Between a vehicle's cabin and its road engine stands a low hood that must hold back fire and fumes, and over which a 100 kg driver crawls to the rear door; this part forms its top, front and back. With the datum on the centre line at the front frame member's aft face and mid-height, the rear member's face is at y = 1,105 and the side rails at x = ±540, a 4.8 mm packer fills the gap to each member, M5 screws go in at x = ±150 and ±450, z = 0, at both ends, the engine, on rubber mounts, reaches z = 275, or 270 under the ribs, its silencer reaches back to y = 1,095 at z = 125, and three ribs, 40 mm deep, are welded under the top. Flat sheets close the sides, and cables of 16, 10 and twice 6 mm pass the front at x = 0, -215 and ±430, z = 130; one hood a year.

Aluminium would melt in a petrol fire, so I use 304 stainless steel, which also welds gas-tight in thin sheet. At 0.76 mm this piece weighs about 11.5 kg; twice the thickness would double that. The ribs carry the driver, and a knee between them may dent the sheet.

Top, front and back are one laser-cut blank with two bends, so only the side seams need welding. The top stands at z = 330, which leaves 19 mm between the ribs and the engine. The folded piece is 1,095 mm long and 1,069 wide, which clears the frame all round, so it can go in from below and be sealed afterwards. The rear member keeps the back from standing further aft, and the engine's silencer, 110 mm deep, is only 4.5 mm from it: it can knock on the sheet, and heat it enough to burn a driver who crawls past. So I ask the engine's designer for a silencer 80 mm deep, with its front where it is now, which leaves 34 mm, and for a steel heat shield on it, midway in that gap. The shield is then 17 mm from the sheet, and an engine on rubber mounts rocks by only 10 mm or so. The engine has neither yet: until it has both, the back doesn't clear it safely, and the hood isn't to be made.

The sheet behind the shield can still get too hot to touch, so a pad of mineral wool in glass cloth, 50 mm thick and 800 wide, covers the back's cabin side from z = 70, just above the bolt heads on the rear member, up to the top. It is hung once the hood is in, by a flap that is glued to the top with fireproof sealant, and lifts to reach the bolts. Even if the sheet were as hot as the silencer, at 400 °C, the wool would pass 0.065 / 0.05 = 1.3 W/m²K, while its face gives off about 10. In a cabin at 25 °C the face would then reach 25 + 375 x 1.3 / 11.3 = 68 °C, and cloth at that heat doesn't burn a driver in passing.
 Both ends reach 20 mm below the screws. The screw holes are 6.6 mm, which gives M5 some play, and each cable hole is 6 mm larger than its cable, for a fireproof grommet.

CAD program (OpenSCAD, mm):

```openscad
// Engine hood. Top, front and back; drawn upside down, turned about y, so that x and z are reversed.
// z = 0 is the top's outer face, and the brief's datum lies at y = 1,495.

$fn = 96;
eps = 0.1;

PLATE = 4.76;
HOOD_T = 0.76;
RAIL_W = 50;
RAIL_H = 100;
CLEAR_6 = 6.6;  // clearance hole
HALF_W = 590;
BELLY = 680;
INNER = HALF_W - RAIL_W;
LOW_Z = BELLY + RAIL_H / 2;
MID_Y = 1470;
LOOM = 16;
HEAVY = 10;
LEAD = 6;
CRADLE_Y = 2625;
ALTERNATOR_AT = [-215, 1970, 940];
BAY_Y = [MID_Y + RAIL_W / 2, CRADLE_Y - RAIL_W / 2];
HOOD_GAP = PLATE;  // the hood clears the frame and its welds all round
HOOD_Y = [BAY_Y[0] + HOOD_GAP, BAY_Y[1] - HOOD_GAP];
HOOD_Z = [BELLY + 30, 1060];
HOOD_SCREWS = [-450, -150, 150, 450];
HOOD_HOLE_Z = 860;
HOOD_HOLE_X = 430;
SNUG = 6;  // a hole is SNUG larger than the cable that its grommet seals

HOOD_BEND = 1.5;
HOOD_X = INNER - HOOD_GAP - HOOD_T;
HOOD_H = HOOD_Z[1] - HOOD_Z[0];
HOOD_EDGE = HOOD_BEND + HOOD_T;
HOOD_HOLES = [[0, LOOM], [ALTERNATOR_AT[0], HEAVY], [-HOOD_HOLE_X, LEAD], [HOOD_HOLE_X, LEAD]];

// A trough with rounded lower corners, set in from the hood's outer faces.
module trough(inset, top) {
    hull() {
        for (y = [HOOD_Y[0] + HOOD_EDGE, HOOD_Y[1] - HOOD_EDGE])
            translate([y, HOOD_EDGE]) circle(HOOD_EDGE - inset);
        translate([HOOD_Y[0] + inset, HOOD_EDGE])
            square([HOOD_Y[1] - HOOD_Y[0] - 2 * inset, top - HOOD_EDGE]);
    }
}

// A flat base on z = 0 with flanges bent up square.
module folded() {
    rotate([90, 0, 90])
        linear_extrude(2 * HOOD_X, center = true)
            difference() {
                trough(0, HOOD_H);
                trough(HOOD_T, HOOD_H + 1);
            }
}

// A hole through the flange whose lower-y face is at y.
module bore(x, y, z, d) {
    translate([x, y - eps, z])
        rotate([-90, 0, 0])
            cylinder(d = d, h = HOOD_T + 2 * eps);
}

difference() {
    folded();
    for (x = HOOD_SCREWS, y = [HOOD_Y[0], HOOD_Y[1] - HOOD_T])
        bore(x, y, HOOD_Z[1] - LOW_Z, CLEAR_6);
    for (hole = HOOD_HOLES)
        bore(-hole[0], HOOD_Y[0], HOOD_Z[1] - HOOD_HOLE_Z, hole[1] + SNUG);
}
```
